- Job: the flat base of a small racing robot, carrying everything. Datum: middle of the rear axle in plan, x right, y forward, mm.
- Two drive units: M3 holes at x ±23.5, ±31.25, ±39, y ±8.75; feet lie flat to x ±41.7, y ±11.5. Same pattern again around y 61, for a later version.
- Wheels: 43 diameter, x ±50.5 to ±60, at y 0 and 61.
- Ball casters at (±49, 124): 11.9 cups pushed in from below, snapping over 4 mm.
- Sensor board underneath: M2 at (±34.9, 131.8); its plugs rise at x −18 to 10, y 129 to 132.
- M3 screws for pillars at (±25, 45.5) and a sensor holder at (±10, 100.5).
- Battery 24.5 wide, centred on x −30.3, held by ties at y 84 and 105.
- Load: 10 N pressed down anywhere between axle and casters, or 20 N beside a wheel.
- Nothing beyond y 138. 600 a year.

Everything mounts on one plane, so a flat sheet does the job. I cut it by laser from 4 mm cast acrylic, the thickness the casters snap over. The M2 holes are then drilled and the caster seats reamed.

The motor seats end at x ±43, 7.5 mm short of the wheels. The nose widens to 114 mm for the casters, and its front is notched back to y 127 so that the sensor board's plugs can rise. Each 12 mm caster seat leaves the cup 0.1 mm of play, because only 2 mm of acrylic stands outside it. 

The battery ties pass through a slanted slot and round the plate's edge, gripping a 14 mm strip. 

Between the motor seats the plate narrows to 58 mm, with a window and two slots. At y 31, the worst place, 10 N gives 233 N mm / 72 mm³ = 3 MPa. At a seat's outer holes, 16.25 mm in from the middle of the wheel, 20 N gives 325 N mm / 47 mm³ = 7 MPa.

CAD program (CadQuery, mm):

```python
"""Chassis plate."""

import cadquery as cq

FROM_BELOW = cq.Plane(origin=(0, 0, 0), xDir=(-1, 0, 0), normal=(0, 0, -1))
SIDES = (1, -1)  # right, left
M2_CLEAR, M3_CLEAR = 2.2, 3.2
PLATE_T = 4
DECK_X, DECK_HALF = 43, 12  # each of the four motor seats
DECK_Y = (0, 61)
TAIL_Y, TAIL_X, TAIL_CORNER_X = -4, 14, 22
WAIST_X, NECK_X = 29, 38
LOBE_X, LOBE_Y, NOSE_Y = 57, 112, 135
NOTCH_X, NOTCH_Y = 23.5, 127
STRAP_SLOT_X, STRAP_SLOT_Y, STRAP_SLOT_SKEW = (15, 24), (75.5, 108), 7.5
WAIST_SLOT_X, WAIST_SLOT_Y, WAIST_SLOT_W, WAIST_SLOT_L = 23, 30.5, 4, 21
WINDOW_Y, WINDOW_W, WINDOW_L, WINDOW_R = 28, 24, 14, 6.5
SLOT_CORNER = 0.5
BRACKET_HOLE_X, BRACKET_HOLE_Y = (23.5, 31.25, 39), 8.75
CASTER_X = 49
CASTER_Y = 124
CASTER_SEAT_D = 12
CASTER_LEAD_IN = 0.3
PILLAR_X = 25
PILLAR_Y = 45.5
BAR_Y = 131.8
BAR_SCREWS = 69.85
HOLDER_BOLT_X, HOLDER_BOLT_Y = 10, 100.5


def both_sides(points):
    return [(side * x, y) for side in SIDES for x, y in points]


def rounded_outline(corners):
    """A solid of the plate's thickness through (x, y, radius) corners."""
    body = cq.Workplane("XY").polyline([corner[:2] for corner in corners]).close().extrude(PLATE_T)
    for x, y, radius in corners:
        if radius:
            body = body.edges(cq.selectors.NearestToPointSelector((x, y, PLATE_T / 2))).fillet(radius)
    return body


def symmetric(corners):
    """The right half's corners, rear to front, and their mirror image."""
    return corners + [(-x, y, radius) for x, y, radius in reversed(corners)]


MOTOR_HOLES = both_sides([(x, y + way * BRACKET_HOLE_Y) for y in DECK_Y for x in BRACKET_HOLE_X for way in SIDES])
PILLARS = both_sides([(PILLAR_X, PILLAR_Y)])
HOLDER_BOLTS = both_sides([(HOLDER_BOLT_X, HOLDER_BOLT_Y)])
BAR_BOLTS = both_sides([(BAR_SCREWS / 2, BAR_Y)])
CASTERS = both_sides([(CASTER_X, CASTER_Y)])

rear, middle = DECK_Y
outline = symmetric([
    (TAIL_X, TAIL_Y, 8), (TAIL_CORNER_X, rear - DECK_HALF, 1), (DECK_X, rear - DECK_HALF, 3.5), (DECK_X, rear + DECK_HALF, 3.5),
    (WAIST_X, rear + DECK_HALF, 8), (WAIST_X, middle - DECK_HALF, 5), (DECK_X, middle - DECK_HALF, 3.5), (DECK_X, middle + DECK_HALF, 3.5),
    (NECK_X, middle + DECK_HALF, 1), (NECK_X, LOBE_Y, 5.5), (LOBE_X, LOBE_Y, 7), (LOBE_X, NOSE_Y, 7),
    (NOTCH_X + NOSE_Y - NOTCH_Y, NOSE_Y, 1), (NOTCH_X, NOTCH_Y, 1)])
(inner, outer), (start, end) = STRAP_SLOT_X, STRAP_SLOT_Y
strap_slot = rounded_outline([(outer, start, SLOT_CORNER), (outer, end, SLOT_CORNER), (inner, end + STRAP_SLOT_SKEW, SLOT_CORNER), (inner, start + STRAP_SLOT_SKEW, SLOT_CORNER)])
waist_slots = (
    cq.Workplane("XY")
    .pushPoints(both_sides([(WAIST_SLOT_X, WAIST_SLOT_Y)]))
    .box(WAIST_SLOT_W, WAIST_SLOT_L, PLATE_T, centered=(True, True, False))
    .edges("|Z")
    .fillet(SLOT_CORNER)
)
window = (
    cq.Workplane("XY")
    .center(0, WINDOW_Y)
    .box(WINDOW_W, WINDOW_L, PLATE_T, centered=(True, True, False))
    .edges("|Z")
    .fillet(WINDOW_R)
)
plate = (
    rounded_outline(outline)
    .cut(strap_slot)
    .cut(strap_slot.mirror("YZ"))
    .cut(waist_slots)
    .cut(window)
    .faces(">Z")
    .workplane(origin=(0, 0, PLATE_T))
    .pushPoints(MOTOR_HOLES + PILLARS + HOLDER_BOLTS)
    .hole(M3_CLEAR)
    .pushPoints(BAR_BOLTS)
    .hole(M2_CLEAR)
    .copyWorkplane(cq.Workplane(FROM_BELOW))
    .pushPoints(CASTERS)
    .cskHole(CASTER_SEAT_D, CASTER_SEAT_D + 2 * CASTER_LEAD_IN, 90)
)

result = plate
```
